On each side of a ball-shaped drone camera, a yoke arm holds the tilt shaft or motor. Hide both with one part that fits either side: two per drone, 40,000 a year.

Origin: the ball's centre; x outward along the tilt axis, y rearward, z up. The ball's flat cheek is at x = 27 and turns. The arm is 18 high, lies from x = 32 to 35, and comes in from the rear. It has three M2 threads, 6 mm from the axis, the first toward the front. A 26 mm motor fills the space between cheek and arm. Screw heads and a cable stand out to x = 37.

A decorative disc, 17.5 across and 1 thick, is to be stuck on the outside, centred on the axis.

The yoke rolls 40° each way about y. Above it hangs a fixed housing, 40 across, centred 16 behind the tilt axis, with its underside at z = 38.5.

Rolling under the housing decides the shape. A plain cylinder 46 mm across and out to x = 39 would strike it at 40 degrees, so the cap is a cone. It is 46 mm across near the ball and about 21 mm near the outer face. It begins at x = 27.5 and clears the turning cheek by 0.5 mm.

A slot 18.6 mm high in the rear of the skirt lets the yoke arm in. Three posts stand on the arm round the threads and take countersunk M2 screws. The heads lie under the disc, which hides them. A low rim centres the disc and guards its edge. The screw pattern is the same upside down, so one part serves both sides.

It is moulded in PC-ABS with walls that grow from 1.2 mm in the outer face to about 1.7 mm at the skirt's open edge, parted at the rim. The slot's edges shut steel on steel with little draft, so that spot in the mould will need upkeep.

CAD program (CadQuery, mm):

```python
"""Side cap."""

import math
import cadquery as cq

WALL = 1.2  # shells and covers
M2_CLEAR = 2.3
YOKE_IN = 32
YOKE_T = 3
YOKE_H = 18
SIDE_CAP = (27.5, 39)
SIDE_CAP_SCREW_R, SIDE_CAP_SEAT = 6, 38.2


def ring(r, first=0, count=3):
    return [(r * math.cos(a := math.radians(first + k * 360 / count)), r * math.sin(a)) for k in range(count)]


def turned(profile):
    """Revolves a profile of (radius, height) points about the x axis."""
    return cq.Workplane("XY").polyline([(x, r) for r, x in profile]).close().revolve(360, (0, 0, 0), (1, 0, 0))


SIDE_CAP_SCREWS = ring(SIDE_CAP_SCREW_R, 180)


def side_cap_profile(wall):
    x0, x1 = SIDE_CAP
    if wall:
        return [(0, x0), (23 - 1.4 * wall, x0), (23 - 1.4 * wall, x0 + 0.4), (9.6, x1 - wall), (0, x1 - wall)]
    return [(0, x0), (23, x0), (22.95, x0 + 1), (10.6, x1 - 0.4), (9.4, x1), (0, x1)]


def side_cap_notch():
    x0, x1 = YOKE_IN + YOKE_T + 0.2, SIDE_CAP[0] - 1
    width, height = 20, YOKE_H + 0.6
    spread = 2 * (x0 - x1) * math.tan(math.radians(1))
    return (
        cq.Workplane("YZ", origin=(x0, 0, 0))
        .center(15, 0)
        .rect(width, height)
        .workplane(offset=x1 - x0)
        .rect(width + spread, height + spread)
        .loft(ruled=True)
    )


DISC_D = 17.5

cap = turned(side_cap_profile(0)).cut(turned(side_cap_profile(WALL))).cut(side_cap_notch())

# screw posts, widening toward the roof
foot, top = YOKE_IN + YOKE_T, SIDE_CAP[1] - 1
top_r = 5.2 / 2 + (top - foot) * math.tan(math.radians(2))
post = turned([(0, foot), (5.2 / 2, foot), (top_r, top), (0, top)])
for y, z in SIDE_CAP_SCREWS:
    cap = cap.union(post.translate((0, y, z)))

# for ISO 10642 M2 screws whose heads lie sunk at the seat
countersink = turned([(0, 0.8), (2.35, 0.8), (2.3, 0.05), (M2_CLEAR / 2, -1.1), (M2_CLEAR / 2, -6), (0, -6)])
for y, z in SIDE_CAP_SCREWS:
    cap = cap.cut(countersink.translate((SIDE_CAP_SEAT, y, z)))

seat, face = DISC_D / 2 + 0.1, SIDE_CAP[1]
cap = cap.union(
    turned([(seat, face - 0.6), (seat + 1.3, face - 0.6), (seat + 0.95, face + 1.3), (seat + 0.05, face + 1.3)])
)  # the rim round the disc

result = cap
```
